We need the cross pin that joins a cam lever to its clamping bolt, on the quick clamp of a prosthetic arm. The lever ends in a fork 14 mm high, with a 6 mm slot at mid-height for the bolt. A reamed 8.00 mm bore runs through both cheeks of the fork. An M5 bolt comes through the slot, square to the bore, and screws into the pin at its middle.

The bolt pulls with up to 1 kN. The wearer opens and shuts the lever daily, and it then turns 217° about the pin under part of that load, while the pin stays still with the bolt. The pin mustn't stand out of the fork, since it lies close to clothing and skin. Expect sweat and no regular oiling. Quantity: 60 a year.

It is a plain round bar with one cross thread, so I turn it from cold-drawn 303 stainless, which cuts cleanly and stands sweat. It is 12.6 mm long, with 0.3 mm chamfers. The bolt has 0.5 mm to either side in the slot, so the lever can slide that far along the pin, and a pin as long as the fork is high would then stand out by 0.5 mm at one end. On this one each end stays 0.2 mm inside the fork at worst.

The diameter is 7.93 mm. The 0.07 mm under the bore leaves room for a PTFE coat and running play, as nobody will oil it.

The M5 thread goes right through, for nearly 8 mm of engagement. It also makes the weakest section. The pin reaches 3.3 mm into each cheek. If the cheek bears at the middle of that, the moment beside the hole is about 500 N x 3.4 mm, and on the 8.1 mm³ that is left it gives 210 MPa. That is close to the yield of soft 303. The cheeks really bear nearer the slot, which lowers it, but I wouldn't go to a thinner pin or a larger bolt. Soft bar would leave no margin, so the cold-drawn bar must have a yield of at least 350 MPa, 1.7 times that stress.

The model, in CadQuery:

```python
"""Barrel pin."""

import cadquery as cq

PIN_HALF = 6.3  # half the fork's height is 7, and the lever slides 0.5 either way along the pin
BARREL_PIN = 7.93  # with room for its coat; cold-drawn 303, yield at least 350 MPa
CHAMFER = 0.3
BARREL_PIN_HOLE = 5  # tapped, right through along Y

pin = (
    cq.Workplane("XY")
    .circle(BARREL_PIN / 2)
    .extrude(PIN_HALF, both=True)
    .faces("<Z or >Z")
    .edges()
    .chamfer(CHAMFER)
)
hole = cq.Workplane("XZ").circle(BARREL_PIN_HOLE / 2).extrude(BARREL_PIN, both=True)

result = pin.cut(hole)
```
